We need a cover that carries a load cell on the end of a linear actuator, and all the thrust goes through it: 8,000 N push and pull, 2,500 N day in, day out.

Take the cell's mounting face as z 0. The cell is 38 mm across, with a 21.92 mm pilot that reaches 2 mm in, a 16 mm hub that reaches to z 7.5, and eight M3 threads, 5.2 deep, on a 31 mm circle, first at 22.5°. It has to be screwed on from the inside. The actuator's cap starts at z 4: 60 outside, 50 bore. Ten M2.5 screws hold the two together on a 55.5 mm circle, first at 18°, and a 2 mm dowel stands 2 mm out of the cap at radius 26.75, 180°. The electronics inside begin at z 5.7. Warehouse air; 500 a year.

Thrust enters on a 31 mm circle and leaves on a 55.5 mm one, so this disc bends. I choose 7075-T6 for its strength and turn it, then drill it.

The flange is 4 mm thick and 60 across. Inside the cap a 49.92 mm pilot goes on to z 5.5: it centres the cover and thickens the plate just where the cell's screws pull. With the cell bolted on as a stiffener I estimate up to 135 MPa at the peak, still to be tested.

The M3 holes are countersunk from inside, so no head stands up toward the boards. An M3 × 10 screw then reaches 4.5 mm into the cell, short of the 5.2 mm of thread. Each carries 8,000/8 = 1,000 N. A 22 mm bore centres the cell and clears its hub. The blind dowel hole is 3 mm deep for a pin that stands out 2, so the cover seats on its flange and goes on only one way round.

The model, in CadQuery:

```python
"""Rear cover."""

import cadquery as cq

BODY_D = 60
COVER_FROM = 17.5
CAP_FROM = 21.5
SCREWS = 10
SCREW_CIRCLE = 55.5
SCREW_HOLE = 2.7
PILOT_PLAY = 0.08
EDGE = 0.3
CAP_BORE = 50
PILOT_TO = 23
CELL_PILOT_D = 22
CELL_SCREWS = 8
CELL_SCREW_R = 15.5
CELL_SCREW_D = 3
CELL_SCREW_HOLE = 3.2
COUNTERSINK_D = 2.24 * CELL_SCREW_D  # ISO 10642
DOWEL_HOLE = 2.02
DOWEL_PROUD = 2
COVER_DOWEL_R = 26.75

# Flange
flange = (
    cq.Workplane("XY")
    .circle(BODY_D / 2)
    .extrude(CAP_FROM - COVER_FROM)
    .faces("|Z")
    .edges()
    .chamfer(EDGE)
)

# Pilot and bore
length = PILOT_TO - COVER_FROM
pilot = (
    cq.Workplane("XY")
    .circle((CAP_BORE - PILOT_PLAY) / 2)
    .extrude(length)
    .faces(">Z")
    .edges()
    .chamfer(EDGE)
)
body = (
    flange.union(pilot)
    .cut(cq.Workplane("XY").circle(CELL_PILOT_D / 2).extrude(length))
    .faces("<Z or >Z")
    .edges(cq.selectors.RadiusNthSelector(0))
    .chamfer(EDGE)
)

# Screw holes, countersunk cell screw holes and dowel hole
result = (
    body
    .copyWorkplane(cq.Workplane("XY", origin=(0, 0, length)))
    .polarArray(SCREW_CIRCLE / 2, 180 / SCREWS, 360, SCREWS)
    .hole(SCREW_HOLE)
    .copyWorkplane(cq.Workplane("XY", origin=(0, 0, length)))
    .polarArray(CELL_SCREW_R, 180 / CELL_SCREWS, 360, CELL_SCREWS)
    .cskHole(CELL_SCREW_HOLE, COUNTERSINK_D, 90)
    .copyWorkplane(cq.Workplane("XY", origin=(-COVER_DOWEL_R, 0, CAP_FROM - COVER_FROM)))
    .hole(DOWEL_HOLE, DOWEL_PROUD + 1)
)
```
